- The inner half of a telescopic spring stay that holds up a parts washer's lid.
- Datum: the axis of the rod's lower pin, lid open; heights run up the rod.
- Lower end: a 5 mm pin in a bracket on the tub, 10.2 mm between its ears.
- A channel, 13 mm square inside, slides 42 mm down over the rod as the lid shuts. A 5 mm cross pin through the rod, 69 mm up, runs in the channel's slots and stops the lid when it is open.
- Spring: 11.8 mm outside, 8.2 mm inside. Its top bears at 253 mm, and it must be 156 mm long with the lid open.
- Spring force: 90 N with the lid open, 177 N with it shut.
- In a fire the spring is let go at its top. It must then stay on the rod.
- Cleaner splashes; 4,000 a year.

The spring's length puts its seat at 253 - 156 = 97 mm. The seat is a head 12.4 mm across and 4 mm thick, which carries the whole coil and also guides the rod in the channel with 0.3 mm on each side.

Above it stands a 10 mm peg of 8.5 mm diameter. That is 0.3 mm larger than the spring's bore, so the end coils grip it and the spring stays put when its top is freed. The peg's tip tapers to 7.5 mm to start the coils.

The shank is 9.525 mm, an easy fit between the ears. Two 5.4 mm cross holes take the pins. Each leaves about 23 mm² of steel, so 177 N along the rod gives 8 MPa in compression.

Upsetting the head saves material: turned from 12.4 mm bar, the shank would lose 41% of its section as chips. Only the peg is then turned and the holes drilled. C10C heads well, and zinc plating protects it without filling the fits.

The model, in OpenSCAD:

```openscad
// Stay rod.

$fn = 96;

PIN_HOLE = 5.4;
ROD_D = 9.525;
ROD_TAIL = 8;
ROD_TOP = 97;
ROD_HEAD_D = 12.4;
ROD_HEAD_H = 4;
SLOT_PIN = 69;
PEG_D = 8.5;  // the spring's end coils grip it, so the spring stays on the rod when its top is let go
PEG_L = 10;
PEG_LEAD = 2;
eps = 0.1;

module rod() {
    difference() {
        rotate_extrude()
            polygon([
                [0, -ROD_TAIL],
                [ROD_D / 2, -ROD_TAIL],
                [ROD_D / 2, ROD_TOP - ROD_HEAD_H],
                [ROD_HEAD_D / 2, ROD_TOP - ROD_HEAD_H],
                [ROD_HEAD_D / 2, ROD_TOP],  // the spring's seat
                [PEG_D / 2, ROD_TOP],
                [PEG_D / 2, ROD_TOP + PEG_L - PEG_LEAD],
                [(PEG_D - 1) / 2, ROD_TOP + PEG_L],
                [0, ROD_TOP + PEG_L]
            ]);
        for (z = [0, SLOT_PIN])
            translate([0, 0, z])
                rotate([0, 90, 0])
                    cylinder(d = PIN_HOLE, h = ROD_D + 2 * eps, center = true);
    }
}

rod();
```
